Four leads rise from the turning base of a robot arm and pass on into its shoulder. Between the two they need a fixed point, so that the flexing stays above it.

- Stands on a flat steel turntable with two M8 threads, 16 mm deep and 26 mm apart. Datum: the turntable's face and the line through these threads.
- Carries a plastic cable clamp 24 mm high, 48 mm wide and 46 mm deep, with two M6 inserts 26 mm apart on a level line 282 mm above the turntable.
- The clamp's back is upright, parallel to the line of the M8 threads and 40 mm from it; the clamp points away from them.
- The leads tug with up to 50 N in any level direction.
- Indoors, inside a housing; 60 a year.

Two flat faces at right angles are all that the neighbours ask for, so one strip with one bend does the job. It is laser-cut from 6 mm S355 with all four holes, then bent at an inside radius of 10 mm. No weld or second piece is needed.

The strip is 50 mm wide, just over the clamp's 48, and 300 mm high, which backs the clamp over its full height. The foot is 54 mm long. Its 9 mm holes lie 40 mm from the upright's back, well clear of the bend, so the screw heads sit flat.

The tug bends the foot most at its two holes, where 32 mm of width are left: 50 x 282 / (32 x 6² / 6) = 73 MPa, about a fifth of the yield point. The clamp's screws enter from the foot's side through 6.6 mm holes.

The model, in build123d:

```python
"""Cable post. Holds the wrist's leads under the shoulder.

Drawn lying down: the turntable's face is x = 0, and the post rises along -X.
The clamp's back lies on z = 0, and the line through the M8 threads at z = 40.
"""

from collections import namedtuple
from build123d import *

ORIGIN = (0, 0)
EDGE = 0.5
PITCH = {3: 0.5, 4: 0.7, 5: 0.8, 6: 1, 8: 1.25, 10: 1.5, 12: 1.75, 16: 2, 20: 2.5, 24: 3}
CLEARANCE = {3: 3.4, 4: 4.5, 5: 5.5, 6: 6.6, 8: 9, 10: 11, 12: 13.5, 16: 17.5, 20: 22}
POST_W = 50
POST_H = 300
POST_T = 6
POST_BEND = 10
POST_FOOT = 54
POST_CLAMP_H = 282


def within(frames, places):
    return [frame * place for frame in (frames if isinstance(frames, list) else [frames]) for place in places]


def rod(d, start, end, place=Pos()):
    with BuildPart() as body:
        with Locations(place * Pos(0, 0, (start + end) / 2)):
            Cylinder(d / 2, abs(end - start))
    return body.part


def turned(*profile, edge=EDGE):
    """A body of revolution about Z through (diameter, z) points, its square outer edges chamfered."""
    points = [Vector(d / 2, z) for d, z in profile]
    turn = sum(a.cross(b).Z for a, b in zip(points, points[1:] + points[:1]))
    path = []
    for before, here, after in zip(points[-1:] + points[:-1], points, points[1:] + points[:1]):
        back, on = before - here, after - here
        outer = edge and here.X > 0 and on.cross(back).Z * turn > 0 and abs(back.dot(on)) < 1e-6 and min(back.length, on.length) > 2.5 * edge
        path += [here + back.normalized() * edge, here + on.normalized() * edge] if outer else [here]
    with BuildPart() as body:
        with BuildSketch(Plane.XZ):
            Polygon(*[(p.X, p.Y) for p in path], align=None)
        revolve(axis=Axis.Z)
    return body.part


Holes = namedtuple("Holes", "kind d depth places")
RUN_OUT = 3  # pitches drilled under a blind thread


def clear(size, depth, places):
    return Holes("drill", CLEARANCE[size], depth, places)


def hole_tool(kind, d, depth, lead=4):
    if kind == "spot":
        return turned((0, lead), (d, lead), (d, -depth), (0, -depth - 0.3 * d), edge=0)
    if kind != "blind":
        return rod(d, -depth, lead)
    core, floor = d - PITCH[d], -depth - RUN_OUT * PITCH[d]
    return turned((0, lead), (d, lead), (d, -depth), (core, -depth), (core, floor), (0, floor - 0.3 * core), edge=0)


def drills(holes):
    """What the drills and taps take out."""
    return [hole_tool(*size).moved(place) for *size, places in holes for place in places]


SIDES = (1, -1)
ARM_CLAMP_SCREWS = [Pos(0, way * 13) for way in SIDES]
POST_SCREWS = [Pos(0, way * 13, POST_FOOT - 14) * Rot(0, -90, 0) for way in SIDES]
POST_HOLES = [clear(8, POST_T + 1, within(POST_SCREWS, [Pos(0, 0, POST_T)])), clear(6, POST_T + 1, within(Pos(-POST_CLAMP_H, 0, POST_T), ARM_CLAMP_SCREWS))]

with BuildPart() as part:
    with BuildSketch(Plane.XZ) as side:
        Polygon((0, 0), (0, POST_FOOT), (-POST_T, POST_FOOT), (-POST_T, POST_T), (-POST_H, POST_T), (-POST_H, 0), align=None)
        for corner, r in ((ORIGIN, POST_BEND + POST_T), ((-POST_T, POST_T), POST_BEND)):
            fillet(side.vertices().sort_by_distance(corner)[0], r)
    extrude(amount=POST_W / 2, both=True)
    add(drills(POST_HOLES), mode=Mode.SUBTRACT)

result = part.part
```
